This part carries the sliding point of a small tailstock. All positions are in mm from the axis of the M10 bolt that clamps it, at mid-width.

- It fits a 34.03 gap between two cheeks, which reach 24 ahead of and behind the bolt. It must slide and tilt there.
- Point's shank: 15.855 diameter, axis 19 above the bolt, leaving the part 43.5 ahead. At full reach it stands 53.4 out, with 39.6 still inside, under 300 N across.
- Feed knob: 15.835 journal, entering on the same axis from a face 36.5 behind. Its thrust, 500 N rearwards, reaches this part through the M5 screw listed next.
- Three screws enter from one side: M6 dog screw, 36.5 ahead, and M5 dog screw, 32 behind, both at shank height; M8 x 30 cap screw, 36.5 ahead, at bolt height.
- The cap screw must lock the shank, and release it when eased.
- Table bolts allow 10.5 below the bolt.
- 2,000 a year.

Shank and journal share an axis and nearly a diameter, so one 5/8 inch bore, reamed right through, serves both. I mill the block from C45 bar to 80 × 34 × 45 mm and grind the sides for 0.03 mm of play in the gap. The underside is 10 mm below the bolt.

To lock the shank, a 1.6 mm slit runs from the underside into the bore and makes two jaws. The cap screw passes freely through a 9 mm hole in the near jaw and threads into the far one. A cross cut 24 mm deep, 17 mm behind the nose, separates the far jaw from the solid block. It can then hinge on the 8 mm wall over the bore. With the block level, the cut ends 0.9 mm ahead of the cheeks.

About 9 mm of metal stays beside the bore at the cut. The nose reaction is 300 × 93 / 39.6 = 705 N, which bends that neck to about 20 MPa. The slits are sawn after the bore is reamed, because the reamer needs a closed hole.

CAD program (build123d, mm):

```python
"""Block."""

from build123d import *

BLOCK_L, BLOCK_W, BLOCK_H, BLOCK_EDGE = 80, 34, 45, 0.5
NOSE_X, AXIS_Z = -43.5, 19
BELOW_BOLT = 10
BORE = 5 / 8 * IN  # reamed H7
SCREWS_X = NOSE_X + 7
LOCK = 8
GUIDE = 6
BOLT_HOLE = 10.2
LOCK_HOLE = 9
RETAINER, RETAINER_INSET = 5, 4.5
SLIT_W, SAW_D, SAW_AT = 1.6, 100, (-55, -28)  # the slit ends in the saw's arc
JAW_L, JAW_CUT = 17, 24  # a cross cut frees the far jaw, ahead of the cheeks
REAR_X = NOSE_X + BLOCK_L
RETAINER_X = REAR_X - RETAINER_INSET
UP = (Align.CENTER, Align.CENTER, Align.MIN)

with BuildPart() as block:
    with Locations((NOSE_X + BLOCK_L / 2, 0, -BELOW_BOLT)):
        Box(BLOCK_L, BLOCK_W, BLOCK_H, align=UP)
    chamfer(block.faces().filter_by(Axis.Y).edges(), BLOCK_EDGE)
    with Locations(Plane.YZ), Locations((0, AXIS_Z)):
        Hole(BORE / 2)
    with Locations(Plane.XZ.offset(BLOCK_W / 2)):
        Hole(BOLT_HOLE / 2)
        with Locations((SCREWS_X, 0)):  # clear in the near jaw, tapped in the far one
            CounterBoreHole(LOCK / 2, LOCK_HOLE / 2, BLOCK_W / 2)
        with Locations((SCREWS_X, AXIS_Z)):
            Hole(GUIDE / 2, BLOCK_W / 2)
        with Locations((RETAINER_X, AXIS_Z)):
            Hole(RETAINER / 2, BLOCK_W / 2)
    with BuildSketch(Plane.XZ), Locations(SAW_AT):
        Circle(SAW_D / 2)
    extrude(amount=SLIT_W / 2, both=True, mode=Mode.SUBTRACT)
    with Locations((NOSE_X + JAW_L, BLOCK_W / 2 - JAW_CUT, -BELOW_BOLT)):
        Box(SLIT_W, JAW_CUT, BLOCK_H, align=Align.MIN, mode=Mode.SUBTRACT)

result = block.part
```
